On each side of a transport robot, one arm joins a driven wheel to a caster and pivots between them on a pressed-in 25 mm pin. From the pivot, x runs rearward and z up. In front, a welded pad 90 mm square, centred at x = -150 with its top at z = 77, carries a 90 mm cube-shaped reducer underneath. The wheel there pushes up with 2.0 kN at worst, 75 mm outboard of the arm. Behind, a caster pad 85 mm long, centred at x = 190 with its top at z = 27, takes 1.5 kN. The bearing seats stand 24 mm to each side of the arm's middle. A 20 mm rubber buffer at x = 90, its top at z = -2, ends the swing at 3°. The base lies at z = -42 and a tray at z = 125. 300 a year.

The arm has to pass over the reducer, drop behind it to the pivot and rise again over the caster. Plate can be cut to that line in one piece, so I plasma cut it from S355.

The wheel's overhang sets the thickness. It twists the arm with 2,000 × 0.075 = 150 N·m. At the reducer pad's rear edge the section is 20 × 31 mm, with about 52 MPa from twist and 28 MPa from bending. Plate of 12 mm would see some 130 MPa from the twist alone. At 20 mm the arm still leaves 14 mm to each bearing seat.

Behind the reducer the lower edge starts 8 mm clear of it, then slopes to the pivot. A flat at z = 3.2 meets the buffer after 3°. The inner corners have a 6 mm radius.

The pivot bore is drilled and reamed after the pads are welded on, since their heat would move it.

The model, in build123d:

```python
"""Rocker arm. About its pivot, x to the rear, y up (the brief's z) and z across the plate: over the gearbox in front, over the caster behind. The wheel takes three fifths of the pivot's load."""

import math
from build123d import *

GROUND_GAP = 20
PLATE = 8
HEAVY = 12
WHEEL_R = 90
PIVOT_Y = 150
PIVOT_Z = 70
ARM_T = 20
BOSS_R = 26
SWING = 3
NECK_H = 36  # a rocker arm's top above its gearbox pad, where the arm turns down to the pivot
REAR_CASTER_Y = 340
CASTER_H = 85
CASTER_PLATE = (100, 85, 8)
GEARBOX = 90
PIVOT_D = 25
BUFFER_R = 10
ROCKER_REACH = 90
BUFFER_HIGH = 40
LEAD_IN = 0.5
DOWN = (Align.CENTER, Align.CENTER, Align.MAX)
CUT, FLIP = Mode.SUBTRACT, Rot(180, 0, 0)


def tan(degrees):
    return math.tan(math.radians(degrees))


BASE_TOP = GROUND_GAP + PLATE
PAD_TOP, GEARBOX_TOP = CASTER_H + HEAVY, WHEEL_R + GEARBOX / 2
ROCKER_LAND = BASE_TOP + BUFFER_HIGH + (ROCKER_REACH + BUFFER_R) * tan(SWING)  # an arm's underside meets its buffer at full swing


def hole(d, depth, *places):
    """Round holes from each place down its z."""
    with Locations(*places or [(0, 0, 0)]):
        Cylinder(d / 2, depth, align=DOWN, mode=CUT)


def fitted(d, depth, *places, both_ends=True):
    """Bores for fits, with a lead-in at the mouth and at the far end."""
    hole(d, depth, *places)
    with Locations(*places, *[place * Pos(0, 0, -depth) * FLIP for place in places if both_ends]):
        Cone(d / 2, d / 2 + LEAD_IN, LEAD_IN, align=DOWN, mode=CUT)


front, rear = -PIVOT_Y - GEARBOX / 2 + 7, REAR_CASTER_Y - PIVOT_Y + 35
over, land, pad = GEARBOX_TOP + HEAVY - PIVOT_Z, ROCKER_LAND - PIVOT_Z, PAD_TOP - PIVOT_Z
neck, heel = -PIVOT_Y + GEARBOX / 2 + 8, REAR_CASTER_Y - PIVOT_Y - CASTER_PLATE[1] / 2 - 8
with BuildPart() as arm:
    with BuildSketch() as side:
        Polygon((front, over), (neck, over), (-16, -BOSS_R), (14, -BOSS_R), (ROCKER_REACH - 15, land), (ROCKER_REACH + 14, land), (heel, pad), (rear, pad),
                (rear, pad + 12), (heel - 6, pad + 22), (-4, 32), (neck + 14, over + NECK_H), (front, over + 12), align=None)
        fillet([v for v in side.vertices() if front + 1 < v.X < rear - 1], 6)
    extrude(amount=ARM_T / 2, both=True)
    fitted(PIVOT_D, ARM_T, Pos(0, 0, ARM_T / 2))

result = arm.part
```
